This plate closes a round window in a robot's wrist and holds the two sockets of the motor inside.

- Window: 42 mm across, in a flat machined face 64 across. Three M4 threads lie on a circle of 53 round its middle, evenly spaced.
- Sockets: two, with M12 necks. Each goes in from behind, where its collar is 16 across, and is held by a nut 18 over the flats in front.
- Plugs: angled, 16 across, pushed on and screwed by hand.
- The motor's own leads are long enough for the plate to come away with both sockets in it.
- Load: hand force on the plugs. Card dust outside.
- 160 a year.

The plate is a disc of the same 64 mm as its seat, laser-cut from 2 mm S235. That is stiff enough for a hand on the plugs over a window of 42, and all its holes come from the same cut.

The sockets' spacing is the only tight matter. A nut of 18 over the flats measures 20.8 over its corners, so the two must stand more than that apart. Behind the plate both collars must pass the window. At 22 mm between centres the nuts clear each other by 1.2 mm, and the collars reach 11 + 8 = 19 from the middle, inside the window's 21.

The three screw holes are turned so that one lies square to the line of the sockets. All the heads then miss the nuts. The socket holes are 12.3 mm, close on the M12 necks, and the screw holes 4.5.

CAD program (build123d, mm):

```python
"""Socket plate."""

import math
from build123d import *

def polar(radius, angle, origin=(0, 0)):
    return origin[0] + radius * math.cos(math.radians(angle)), origin[1] + radius * math.sin(math.radians(angle))


def circle(diameter, count, start=0):
    return [polar(diameter / 2, start + 360 * k / count) for k in range(count)]


CLEAR = {3: 3.4, 4: 4.5, 5: 5.5, 6: 6.6, 8: 9.0, 10: 11.0, 12: 13.5, 16: 17.5}
ROUND_SOCKET = 12
SOCKET_PLATE = (64, 2)
PLATE_SCREWS = circle(53, 3, 60)
J4_SOCKETS = [(0, 11), (0, -11)]

with BuildPart() as part:
    with BuildSketch():
        Circle(SOCKET_PLATE[0] / 2)
        for d, points in ((ROUND_SOCKET + 0.3, J4_SOCKETS), (CLEAR[4], PLATE_SCREWS)):
            with Locations(*points):
                Circle(d / 2, mode=Mode.SUBTRACT)
    extrude(amount=SOCKET_PLATE[1])

result = part.part
```
